- This shaft turns a grinder's rotary table while the table's saddle can slide 280 mm away from the fixed gearbox. 60 a year.
- All distances run from the end face of the table's drive shaft, toward the gearbox.
- Drive shaft: a 20 mm bore, 38 mm deep, with an 8 mm cross hole 18 mm inside the face.
- Gearbox sleeve: an ISO 14 spline, 6 x 26 x 30, 45 mm long. It lies at 152 to 197 with the table in, and at 432 to 477 with it out. Beyond it the sleeve is bored 30.5.
- A splined wiper stands at 6 to 27 with the table in. The base's end wall is then at 542.
- The shaft is fitted last, through a 48 mm hole in that wall, then the sleeve and the wiper.
- Torque: 350 N m at the table through 5:1 gives 70 N m, twice that at starting. Up to 321 rpm.
- It crosses a trough of abrasive slurry.

The shaft must carry torque at any place along a 280 mm stroke, so it has one constant spline section. It is sawn from drawn spline bar, which saves milling six long splines. The material is 42CrMo4, nitrided, because slurry reaches the flanks and a hard skin resists its grit.

The spline runs 510 mm from the drive shaft's face. With the table out it still passes the sleeve's spline by 33 mm; with the table in it ends 32 mm short of the wall. Its teeth are 5.84 mm wide in 6 mm gaps, so that they slide freely. At starting they press with 140 / 0.0139 = 10 kN on 6 x 1.84 x 45 mm², about 20 MPa.

The other end is a turned spigot, 19.96 mm in diameter and 35 mm long, with an 8 mm cross hole for a pin. It is thinner than the spline's core, so it passes through sleeve and wiper at assembly. The hole makes it the weakest section: 140,000 / (π x 20³ / 16 - 8 x 20² / 6) = 135 MPa in shear, which this steel carries.

The model, in CadQuery:

```python
"""Spline shaft, along z toward the gearbox. The drive shaft's end face lies at z = SPLINE_X = 330."""

import cadquery as cq

RUN = 0.04
LEAD_IN = 0.5
SPLINE_X = 330
DRIVE_SHAFT_END = 840
SPLINE_PIN = SPLINE_X - 18


def spline(start, end, play):
    """ISO 14 spline, 6 x 26 x 30."""
    plane = cq.Workplane("XY", origin=(0, 0, start))
    length = end - start
    body = plane.circle(13 - play / 2).extrude(length)
    for angle in (0, 120, 240):
        teeth = plane.rect(32, 6 - play).extrude(length)
        body = body.union(teeth.rotate((0, 0, 0), (0, 0, 1), angle))
    return body.intersect(plane.circle(15 - play).extrude(length))


# slides through the gearbox as the table moves
shaft = (
    cq.Workplane("XY", origin=(0, 0, SPLINE_X - 35))
    .circle((20 - RUN) / 2)
    .extrude(35)
    .faces("<Z")
    .chamfer(LEAD_IN)
)
shaft = shaft.union(spline(SPLINE_X, DRIVE_SHAFT_END, 4 * RUN))
pin_hole = cq.Workplane("XZ", origin=(0, 0, SPLINE_PIN)).circle(8 / 2).extrude(16, both=True)

result = shaft.cut(pin_hole)
```
